- Carries the engine deck of a small sprayer vehicle. One runs along each side.
- It rests on three uprights, 30 mm square, centred 22, 424 and 794 mm from its front end.
- On top lie a crossbar 40 mm wide, centred at 21.5 mm, and two steel plates, from 64 to 336 mm and from 449 to 820 mm.
- The 75 kg engine stands between the first two uprights. Allow 2.5 g on bumps, and let one rail take all of it.
- Two crossmembers, 40 mm square, meet its inner side at 124 and 279 mm.
- Exposed to rain, oil and mud.
- Needed: 400 a year.

At 2.5 g the engine's 75 kg press with 1,840 N. In the middle of the 402 mm span that makes 1,840 × 0.402 / 4 = 185 N·m. A 40 × 40 × 2.5 square tube with a section modulus of about 4,200 mm³ then sees 44 MPa, far below the 235 MPa yield of S235.

Strength alone would allow a smaller tube. The welds decide: between its corner radii this one has a flat of 32 mm, so the 30 mm uprights bear fully, and a 2.5 mm wall takes a fillet weld without burning through.

The length of 820 mm ends flush with the rear plate. It leaves 7 mm in front of the first upright and 11 mm behind the last, room for the end welds. There are no holes, because all its neighbours are welded to it. Its ends stay open, so it needs no vent for welding. It is one square saw cut at each end.

CAD program (CadQuery, mm):

```python
"""Front deck rail. x runs rearward from the middle of the tube, so its front end is at x = -410; z is up."""

import cadquery as cq

TUBE = 40
TUBE_WALL = 2.5
TUBE_R = 4
FRONT_DECK_L = 820

outer = cq.Workplane("YZ").rect(TUBE, TUBE).extrude(FRONT_DECK_L / 2, both=True).edges("|X").fillet(TUBE_R)
inner = (
    cq.Workplane("YZ")
    .rect(TUBE - 2 * TUBE_WALL, TUBE - 2 * TUBE_WALL)
    .extrude(FRONT_DECK_L / 2, both=True)
    .edges("|X")
    .fillet(TUBE_R - TUBE_WALL)
)

result = outer.cut(inner)
```
